This part closes the bottom of a micro servo and houses its circuit board. Take the centre of the rim as datum, X along the body, depths downward. You may use up to 6.5 mm of depth.

The case above is 23.5 × 12.2 mm outside. Its opening is 21.5 × 10.4 mm, with a pad 4.8 mm wide and 0.65 mm proud in the middle of each end wall; the part must locate itself there. Four 1.2 mm screws come from below at (±10.35, ±4.7). Their heads are 1.9 mm across and 0.6 mm high, bear at depth 3.2 and must not stand proud.

The board, X -8.6 to 9.6 and Y ±4.6 with cut corners, has its lower face at depth 1.6. Components and 0.7 mm solder tails hang below that. At X 5.7 the motor, 10 mm across Y and 8 mm across X, dips 0.7 mm below the rim.

A flat lead of three 1.2 mm cores leaves in the middle of the -X end. A tug on it must not reach the solder. Damp air, but no rain; 100,000 a year.

This part carries mainly the clamping force of four screws, so PC-ABS will do; it also shrinks little and stays flat. I mould it 4.0 mm deep with a 1.0 mm floor, which leaves 1.4 mm under the board for components.

The tray has round ends. They clear the board's cut corners and leave solid plastic round the four 1.3 mm screw holes, about 0.7 mm at the thinnest. Notches 0.8 mm deep sink the screw heads 0.2 mm below the surface. A relief 1.0 mm deep clears the back of the motor.

Four lips, 0.8 mm high, enter the case on either side of its end pads with 0.1 mm of play, so they locate the cap both ways.

The lead's notch is 3.7 mm wide for 3.6 mm of cores. A round rib in it leaves 1.0 mm of height for 1.2 mm of core. Closing the cap therefore pinches the lead by 0.2 mm, with no separate clamp.

The model, in build123d:

```python
"""Bottom cap. Built with its rim on Z = 0."""

import math
from build123d import *

LENGTH = 23.5
WIDTH = 12.2
CAP_H = 4.0
CORNER_R = 0.5
DRAFT = 0.5
OUTPUT_X = -5.7
MOTOR_X = -OUTPUT_X
EDGE_R = 0.3
BAY_L = 21.5
PAD_W = 4.8  # the pad in the middle of each end wall of the case above
MOUTH_CHAMFER = 0.2
CAP_FLOOR = 1.0
TRAY_L = 21.6
TRAY_W = 10.2
RELIEF = (0.25, 1.0)  # room round the back of the motor, and its depth
NOTCH_DEPTH = 0.8
NOTCH_R = 1.3
LIP_H = 0.8
LIP_WALL = 0.75
LIP_W = 1.3
LIP_PLAY = 0.1  # a side
LEAD_PLAY = 0.1
PINCH = 0.2  # the rib in the lead's notch squeezes the cores by this
PINCH_R = 0.45
SCREW_X = 10.35
SCREW_Y = 4.7
SCREW_HOLE_D = 1.3
SCREW_PLACES = [(sx * SCREW_X, sy * SCREW_Y) for sx in (-1, 1) for sy in (-1, 1)]
CAN_D = 10.0
CAN_FLATS = 8.0
CAN_CORNER_R = 1.6
CORE_D = 1.2


def level(height):
    return Plane.XY.offset(height)


def flatted(diameter, flats, corner):
    """A circle with two flats: the outline of the motor."""
    with BuildSketch() as outline:
        Circle(diameter / 2)
        Rectangle(flats, 2 * diameter, mode=Mode.INTERSECT)
        fillet(outline.vertices().filter_by(lambda v: abs(v.Y) > 1), corner)
    return outline.sketch


with BuildPart() as cap:
    with BuildSketch():
        RectangleRounded(LENGTH, WIDTH, CORNER_R)
    extrude(amount=-CAP_H, taper=DRAFT)
    fillet(cap.edges().group_by(Axis.Z)[0], EDGE_R)

    # Corner notches for the screw heads
    with BuildSketch(level(-CAP_H)):
        with Locations([(x + math.copysign(NOTCH_R, x), y + math.copysign(NOTCH_R, y)) for x, y in SCREW_PLACES]):
            RectangleRounded(4 * NOTCH_R, 4 * NOTCH_R, NOTCH_R)
    extrude(amount=NOTCH_DEPTH, mode=Mode.SUBTRACT)

    # The tray for the board, and four lips that enter the bay beside its end pads
    with BuildSketch():
        SlotOverall(TRAY_L, TRAY_W)
    extrude(amount=CAP_FLOOR - CAP_H, taper=DRAFT, mode=Mode.SUBTRACT)
    fillet(cap.edges().filter_by_position(Axis.Z, CAP_FLOOR - CAP_H - 0.01, CAP_FLOOR - CAP_H + 0.01), EDGE_R)
    relief, relief_depth = RELIEF
    with BuildSketch():
        with Locations((MOTOR_X, 0)):
            add(flatted(CAN_D + 2 * relief, CAN_FLATS + 2 * relief, CAN_CORNER_R + relief))
    extrude(amount=-relief_depth, mode=Mode.SUBTRACT)
    with BuildSketch() as lips:
        with GridLocations(BAY_L - 2 * LIP_PLAY - LIP_WALL, PAD_W + 2 * LIP_PLAY + LIP_W, 2, 2):
            Rectangle(LIP_WALL, LIP_W)
    extrude(amount=LIP_H)
    chamfer(cap.edges().group_by(Axis.Z)[-1], MOUTH_CHAMFER)
    extrude(lips.sketch, CAP_H - CAP_FLOOR, dir=(0, 0, -1))

    # Notch for the lead, with a round rib that pinches it against the end face of the case above
    wall_middle = -(TRAY_L + LENGTH) / 4
    with BuildSketch(Plane.XZ):
        with Locations((wall_middle, 0)):
            Rectangle(2 * CORE_D, CORE_D, align=(Align.CENTER, Align.MAX))
        with Locations((wall_middle, PINCH - CORE_D - PINCH_R)):
            Circle(PINCH_R, mode=Mode.SUBTRACT)
    extrude(amount=(3 * CORE_D + LEAD_PLAY) / 2, both=True, mode=Mode.SUBTRACT)
    with Locations(SCREW_PLACES):
        Hole(SCREW_HOLE_D / 2)

result = cap.part
```
